The femur of a walking robot's middle and hind legs joins two servos. Datum: centre of the roll servo's horn face; x outward along the roll axis, y across, z up (mm).
- Roll servo: back flange face at x 36, M2.5 lugs at y ±15, z 5 and −12. Between them a panel 24 wide rises to x 38.8, and a 6 mm stub on the axis to x 41.8.
- Knee servo: axis along y at x 100.4, z 0, with its tail up. Its near side lies at x 82.6, flange faces at y ±15. M2.5 lugs at x 85.4, z 12 and 29.
- A cable socket 4.9 thick lies on the near side of the knee servo's body, and its plug must come out with the servo in place.
- Foot load: 21 N upward at x 130. Each servo stalls at 2.5 N m.
- Low mass counts, as the leg carries it. Eight a year.

The two servos are only about 47 mm apart but at different heights, so a short beam climbs from one to the other. A closed box resists both the roll servo's twist and the foot's bending; its walls are 3 mm. Printing in PA12 makes it hollow in one piece, and the powder leaves at the knee end.

The base bears on the back flange through two strips 3 mm high, which clear the raised panel, and a 6.3 mm hole centres it on the stub. At this face the foot's moment is 21 N × 94 mm = 2.0 N m. Over lug rows 17 mm apart that puts about 58 N on each of two screws.

At the other end a channel grips the knee servo's two flanges with four screws. Slits beside its cheeks let them draw shut, and its open middle lets the plug slide out. Toward it the beam's top widens from 24 to 30 mm. Printed on its side, the femur has its layers along the beam.

The part in FreeCAD (millimetres):

```python
"""Long femur."""

import math
import FreeCAD as App
import Part
from FreeCAD import Vector

FEMUR = {"front": 80, "middle": 100.4, "hind": 100.4}


class SMALL:
    width, head, corner, flange, body, row, lugs = 35.6, 12, 4.5, 15, 12, 15, (5, -12, -29)
    face = 21
    bearing = (6, 10, 3)


LUG_PLATE = 2.2
PLAY, LEAD_IN = 0.3, 0.5
FIT = 0.2  # a side, in channels; the screws draw the cheeks shut, with 1 to 2% of strain
CHEEK, LUG_MARGIN = 3, 4  # a cheek lies on a servo flange and runs past its last screw
RELIEF, SLIT, LEDGE = 3.2, 0.8, 4  # the flange stops on a ledge; a slit beside it lets the cheek spring
NUT_ROOM = 6.4  # in the ledges, for the corners of the lug nuts
FEMUR_BASE, FEMUR_WEB, FEMUR_WALL = 3.5, 4, 3
BEAM_ROOT, BEAM_WIDTH, BEAM_CROWN, BEAM_EDGE = (-15, 7), 24, 30, 2
CLEAR_LUG = 2.9


def rod(diameter, start, end):
    start, end = Vector(*start), Vector(*end)
    return Part.makeCylinder(diameter / 2, (end - start).Length, start, end - start)


def outline(points, rounds):
    """A closed polygon; rounds gives a radius for some of its corners, by their number."""
    corners = []
    for k, point in enumerate(points):
        if k not in rounds:
            corners.append((point,))
            continue
        radius = rounds[k]
        back = (points[k - 1] - point).normalize()
        ahead = (points[(k + 1) % len(points)] - point).normalize()
        angle = back.getAngle(ahead) / 2
        reach = radius / math.tan(angle)
        middle = (back + ahead).normalize() * (radius / math.sin(angle) - radius)
        corners.append((point + back * reach, point + middle, point + ahead * reach))
    edges = []
    for k, corner in enumerate(corners):
        if len(corner) == 3:
            edges.append(Part.Arc(*corner).toShape())
        edges.append(Part.LineSegment(corner[-1], corners[(k + 1) % len(corners)][0]).toShape())
    return Part.Wire(edges)


def prism(points, direction, rounds):
    return Part.Face(outline(points, rounds)).extrude(direction)


def mirrored(points):
    """Completes half an outline across its second coordinate."""
    return [*points, *[(u, -v) for u, v in reversed(points) if v]]


def channel(s, web, length):
    """A U that grips the two flanges on a servo's +X side, in the servo's frame. web: x of its inner and outer face."""
    edge, seat, root = s.body + PLAY, s.width / 2, s.width / 2 + RELIEF
    ledge, inner, outer = s.flange - LEDGE, s.flange + FIT, s.flange + CHEEK
    section = [(web[0], ledge), (seat, ledge), (seat, inner - SLIT), (root, inner - SLIT), (root, inner),
               (edge + LEAD_IN, inner), (edge, inner + LEAD_IN), (edge, outer), (web[1], outer)]
    points = [Vector(x, length[0], z) for x, z in mirrored(section)]
    return prism(points, Vector(0, length[1] - length[0], 0), {4: 0.5, 8: 1.5, 9: 1.5, 13: 0.5})


def nut_rooms(s, lugs):
    return [rod(NUT_ROOM, (s.row, y, LUG_PLATE - PLAY - s.flange), (s.row, y, s.flange - LUG_PLATE + PLAY)) for y in lugs]


def lug_holes(s, lugs):
    return [*nut_rooms(s, lugs), *[rod(CLEAR_LUG, (s.row, y, -s.face), (s.row, y, s.face)) for y in lugs]]


FEMUR_FOOT = SMALL.face + SMALL.flange
FEMUR_FACE = FEMUR_FOOT + CHEEK + FEMUR_BASE
length = FEMUR["middle"]


def section(x, low, high, crown, wall=0, lean=1):
    points = [(wall - BEAM_WIDTH / 2, low + wall * lean), (BEAM_WIDTH / 2 - wall, low + wall * lean),
              (crown / 2 - wall, high - wall * lean), (wall - crown / 2, high - wall * lean)]
    return outline([Vector(x, y, z) for y, z in points], dict.fromkeys(range(4), BEAM_EDGE))


half, inner = SMALL.width / 2, SMALL.width / 2 + RELIEF
span = (SMALL.lugs[1] + LUG_MARGIN, SMALL.lugs[2] - LUG_MARGIN)
web = length - inner - FEMUR_WEB
# the knee servo lies on the leg's Y axis, tail up
knee = App.Placement(Vector(length, 0, 0), App.Rotation(Vector(0, 1, -1), 180)).toMatrix()
root, crest = (FEMUR_FACE, *BEAM_ROOT, BEAM_WIDTH), (web, -span[0], -span[1], BEAM_CROWN)
lean = math.hypot(1, (crest[1] - root[1]) / (web - FEMUR_FACE))
low, high = SMALL.lugs[1] - LUG_MARGIN, SMALL.head
base = [(-half, low), (half, low), (half, high - SMALL.corner), (half - SMALL.corner, high), (SMALL.corner - half, high), (-half, high - SMALL.corner)]

link = prism([Vector(FEMUR_FOOT, y, z) for y, z in base], Vector(FEMUR_FACE - FEMUR_FOOT, 0, 0), {0: 2, 1: 2})
link = link.cut(Part.makeBox(CHEEK, 2 * (SMALL.body + PLAY), high - low, Vector(FEMUR_FOOT, -SMALL.body - PLAY, low)))
link = link.fuse(Part.makeLoft([section(*root), section(*crest)], True, True))
link = link.fuse(channel(SMALL, (inner, inner + FEMUR_WEB), span).transformed(knee)).removeSplitter()

# the core opens toward the knee servo
link = link.cut(Part.makeLoft([section(*root, FEMUR_WALL, lean), section(*crest, FEMUR_WALL, lean)], True, True))
link = link.cut(Part.Face(section(*crest, FEMUR_WALL, lean)).extrude(Vector(FEMUR_WEB, 0, 0)))

for hole in lug_holes(SMALL, SMALL.lugs[1:]):
    link = link.cut(hole.transformed(knee))
for y in (-SMALL.row, SMALL.row):
    for z in SMALL.lugs[:2]:
        link = link.cut(rod(CLEAR_LUG, (FEMUR_FOOT, y, z), (FEMUR_FACE, y, z)))

# pilot on the roll servo's stub, with a chamfered mouth
pilot, lead_in = (SMALL.bearing[0] + PLAY) / 2, 0.8
mouth = Vector(FEMUR_FOOT + CHEEK, 0, 0)
link = link.cut(Part.makeCylinder(pilot, FEMUR_BASE, mouth, Vector(1, 0, 0)))
link = link.cut(Part.makeCone(pilot + lead_in, pilot, lead_in, mouth, Vector(1, 0, 0)))

result = link.removeSplitter()
Part.show(result)
```
